- The battery of a small drone is strapped under this part, which slides with it to balance the craft.
- Datum: the part's centre, y along the slide.
- Two brackets stand on its top face at y ±35.5. Each foot is 34 mm wide in x and 5.5 mm in y, with screw pilots at x ±12. Screws of 2.5 × 8 mm come from below and need about 6 mm of thread.
- A 3 mm foam pad with the same outline and strap slots is stuck to its underside. The screw heads, 1.8 mm high, lie in 6 mm holes in the pad, which keeps the battery off them.
- The battery weighs 0.5 kg. Its 20 mm strap passes up through the part and back down, between the brackets. The owner wants some choice of where the strap sits along y.
- A hard landing at 12.4 g pulls down with about 61 N.
- Outdoor use, 20,000 a year.

A flat part with holes needs no mould, so the tray is routed from FR4 laminate without copper. At 2 mm thick it leaves the screws their 6 mm in the brackets.

It is 100 mm long, which puts the brackets well inside its ends, and 38 mm wide, 2 mm past each side of their feet. The middle is waisted to 32 mm.

Two slots, 40 × 3 mm at x ±11.5, take the strap. A 20 mm strap can shift along them by nearly its own width, and they end well short of the brackets.

The slots make the weakest section: 32 − 6 = 26 mm of width. With all 61 N at mid-span between screws 71 mm apart, the moment is 1.08 N m. On 26 × 2² / 6 = 17.3 mm³ that gives 62 MPa, a fraction of what the laminate bears. The tray sags about 1.2 mm.

Screw holes are 2.9 mm, and the corners are rounded to 4 mm.

The model, in build123d:

```python
"""Tray. x and y are from its centre; z = 0 is its underside."""

import functools
from build123d import *

CLEAR_D = 2.9  # ISO 273 medium
TRAY_L, TRAY_W, TRAY_T, TRAY_R = 100, 38, 2, 4
TRAY_WAIST, TRAY_WAIST_Y = 32, (22, 27)
TRAY_SLOT_X, TRAY_SLOT = 11.5, (40, 3)
BRACKET_Y = 35.5
BRACKET_SCREW_X = 12
TRAY_HOLES = [(sx * BRACKET_SCREW_X, sy * BRACKET_Y) for sy in (-1, 1) for sx in (-1, 1)]


def both_sides(points):
    """The points below the x axis, and back along their mirror images."""
    return [(x, -y) for x, y in points] + [(x, y) for x, y in reversed(points)]


TRAY_SIDE = both_sides(((TRAY_W / 2, TRAY_L / 2), (TRAY_W / 2, TRAY_WAIST_Y[1]), (TRAY_WAIST / 2, TRAY_WAIST_Y[0])))
TRAY_CORNERS = [*TRAY_SIDE, *[(-x, y) for x, y in reversed(TRAY_SIDE)]]


@functools.cache
def tray_outline():
    """The outline and strap slots of the tray, and of its pad."""
    with BuildSketch() as tray:
        Polygon(*TRAY_CORNERS, align=None)
        fillet(tray.vertices(), TRAY_R)
        with Locations((TRAY_SLOT_X, 0), (-TRAY_SLOT_X, 0)):
            SlotOverall(*TRAY_SLOT, rotation=90, mode=Mode.SUBTRACT)
    return tray.sketch


with BuildPart() as tray:
    extrude(tray_outline(), TRAY_T, dir=(0, 0, 1))
    with Locations(*TRAY_HOLES):
        Hole(CLEAR_D / 2)

result = tray.part
```
